Electronics fill the cabinet of a bed robot. An open deck is bolted on top of it, and disinfectant or infusions may drip through. This part closes the cabinet between the two. Positions are x (lengthwise) and y from the cabinet's centre.

- Below: a frame 1,400 × 720 mm outside, of 30 mm rails along its edges and across at x = ±240 and ±685.
- End covers stand 1.2 mm outside the frame's ends, and their screw heads 2.8 mm more. Spills must fall clear of the covers.
- Above: deck rails, held by M6 bolts at x = -510, 0 and 600, y = ±345, and at x = -685, 240 and 685, y = ±170.
- Cable grommets for 32 mm holes at (630, 0) and (630, 255); an antenna with a 12 mm stud at (-520, 250).
- At most 2 mm between frame and deck.
- Nobody stands on it. Five a year.

Since the deck's rails bridge the cabinet and carry all load, this sheet only sheds liquid. One millimetre of aluminium 5052-H32 is enough: it rests on rails all round and across, and weighs (1,424 + 2 × 6) × 720 × 1 mm × 2.7 g/cm³ = 2.8 kg.

It is one piece, laser cut, folded and powder coated, because any joint would be a leak over the electronics. Across, it is flush with the frame at 720 mm. Lengthwise it is 1,424 mm, so each end overhangs the frame by 12 mm, and it is folded down there by 6 mm. A flat edge 4 mm past the frame would be too little for drips to fall past the cover: its screw heads stand 1.2 + 2.8 = 4 mm out, level with such an edge, and a drop that hangs from a flat edge is about 5 mm wide, so it would touch the cover and run down it. The fold's lower edge is 1 mm thick and its middle 11.5 mm out, so a drop there hangs 11.5 - 2.5 - 4 = 5 mm clear of the screw heads. The fold also keeps liquid from creeping back along the underside. Since the covers reach up to the sheet, each goes in tilted, with its top edge behind the fold first.

It has no screws of its own. The deck's twelve bolts pass through 6.6 mm holes and clamp it, each set in sealant. Two 32 mm holes take the grommets, and one of 12.5 mm the antenna. The folds' free corners are rounded to 3 mm for the hands that fit it.

CAD program (OpenSCAD, mm):

```openscad
// Roof. It covers the whole top frame, and spills drip from its folded ends, clear of the end panels. The deck's bolts clamp it, each set in sealant.

$fn = 96;

SIDES = [-1, 1];
CLEAR_6 = 6.6;
P = 30;
FRAME_L = 1400;
FRAME_W = 720;
END_X = (FRAME_L - P) / 2;
SIDE_Y = (FRAME_W - P) / 2;
POST_X = 240;
ROOF_T = 1;
// how far the ends reach past the frame and turn down, and the bend's inside radius
ROOF_EAVE = 12;
ROOF_FOLD = 6;
BEND_R = 1;
CORNER_R = 3;  // the folds' free corners
DECK_INNER_Y = 170;
ANTENNA_AT = [-520, 250];
ANTENNA_STUD = 12;
GROMMET_HOLE = 32;
eps = 1;

DECK_BOLTS = [
    for (x = [-510, 0, 600], s = SIDES) [x, s * SIDE_Y],
    for (x = [-END_X, POST_X, END_X], s = SIDES) [x, s * DECK_INNER_Y]  // these hold the deck's inner rails
];
ROOF_GROMMET = [630, 0];
RELEASE_GROMMET = [630, 255];

ROOF_END = FRAME_L / 2 + ROOF_EAVE;

// A rounded rectangle, centred on x = 0, between two heights
module rounded(half_width, bottom, top, r) {
    offset(r = r) offset(delta = -r)
        translate([-half_width, bottom])
            square([2 * half_width, top - bottom]);
}

// Seen from the side: a closed loop of sheet, whose lower part is trimmed away
module section() {
    difference() {
        rounded(ROOF_END, -2 * ROOF_FOLD, ROOF_T, BEND_R + ROOF_T);
        rounded(ROOF_END - ROOF_T, -2 * ROOF_FOLD + ROOF_T, 0, BEND_R);
    }
}

// Folded sheet, trimmed to the frame's width and the folds' depth
module sheet() {
    intersection() {
        rotate([90, 0, 0])
            linear_extrude(FRAME_W + 2 * eps, center = true)
                section();
        rotate([90, 0, 90])
            linear_extrude(2 * (ROOF_END + eps), center = true)
                rounded(FRAME_W / 2, -ROOF_FOLD, ROOF_FOLD, CORNER_R);
    }
}

module holes(d, spots) {
    for (p = spots)
        translate(p)
            cylinder(d = d, h = 4 * ROOF_T, center = true);
}

difference() {
    sheet();
    holes(CLEAR_6, DECK_BOLTS);
    holes(GROMMET_HOLE, [ROOF_GROMMET, RELEASE_GROMMET]);
    holes(ANTENNA_STUD + 0.5, [ANTENNA_AT]);
}
```
